A drone's vision computer gives off 8 W and needs cooling by air from a small 12 V, 1 W fan. Design the heat sink that it hangs under.

Datum: centre of the sink's underside; air flows along y.
- Computer: shielded block, 44 (x) by 40 mm, flat against the underside, held by two M2.5 screws from below at (19.6, 15) and (−19.6, −15).
- Duct floor: nylon, level with the underside, with an opening of 46 x 42 mm for the computer. Two 2.9 mm thread-forming screws enter it from above at x ±28.5, y 0. The sink closes the opening against rain: it is bedded on the floor in soft sealant, and so are its two screws and the computer's.
- Room: 65 x 51 mm, 14.5 mm high under a cover.
- Baffles upstream leave a passage 45 mm wide in the middle.

The air carries rain and dust, so passages must not clog easily. 100 a year. Keep the computer's case within about 30 K of the air.

Straight fins along the airflow are a stock shape, so I saw 50 mm lengths from a finned 6063-T6 profile. Milling fins from solid would cost more for the same surface.

Nine fins, 1.2 mm thick and 11 mm high, stand at 5.6 mm pitch on a 3 mm base. The block of fins is 46 mm wide, which matches the passage, so little air slips past. The gaps of 4.4 mm let grit and drops through. Fin sides and floors between them give about 0.0117 m²; at 25 W/m²K, 8 W raises them 27 K. That coefficient is an assumption to test. The computer's case runs warmer than the fins by the step across its joint with the base. Dry, an air gap of 0.05 mm over 44 x 40 mm would add about 9 K and break the limit, so thermal paste must fill the joint; 0.05 mm of it at 1 W/mK adds only 0.2 K.

The base is 64 mm wide, leaving a bare 9 mm flange each side for the 3.4 mm holes and their screw heads. The computer's two M2.5 threads go right through the base and come out between fins, so a drill and tap meet no fin. Rain could run down these threads to the computer, so the screws go in with sealant. Anodising protects the wet side.

The part in FreeCAD (millimetres):

```python
"""Heat sink."""

import FreeCAD as App
import Part
from FreeCAD import Vector

CLEAR = {2.2: 2.5, 2.5: 2.9, 3: 3.4, 4: 4.5, 5: 5.5}
SINK_W = 64
SINK_L = 50
SINK_BASE = 3
SINK_SCREW_X = 28.5
FINS, FIN_PITCH, FIN_T, FIN_H = 9, 5.6, 1.2, 11
COMPUTER_SCREW = (19.6, 15)
SIDES = (-1, 1)


def bore(places, diameter, depth):
    """Flat-bottomed holes, down the z of each place."""
    return [Part.makeCylinder(diameter / 2, depth, place, Vector(0, 0, -1)) for place in places]


def at_height(z, spots):
    return [Vector(x, y, z) for x, y in spots]


def sink_section():
    points = [(-SINK_W / 2, SINK_BASE), (-SINK_W / 2, 0), (SINK_W / 2, 0), (SINK_W / 2, SINK_BASE)]
    for k in range(FINS):
        x, top = ((FINS - 1) / 2 - k) * FIN_PITCH, SINK_BASE + FIN_H
        points += [(x + FIN_T / 2, SINK_BASE), (x + FIN_T / 2, top), (x - FIN_T / 2, top), (x - FIN_T / 2, SINK_BASE)]
    return points


COMPUTER_SCREWS = [(side * COMPUTER_SCREW[0], side * COMPUTER_SCREW[1]) for side in SIDES]

section = [Vector(x, -SINK_L / 2, z) for x, z in sink_section()]
sink = Part.Face(Part.makePolygon(section + section[:1])).extrude(Vector(0, SINK_L, 0))
holes = bore(at_height(SINK_BASE, [(side * SINK_SCREW_X, 0) for side in SIDES]), CLEAR[3], SINK_BASE)
holes += bore(at_height(SINK_BASE, COMPUTER_SCREWS), 2.5, SINK_BASE)

result = sink.cut(holes)
Part.show(result)
```
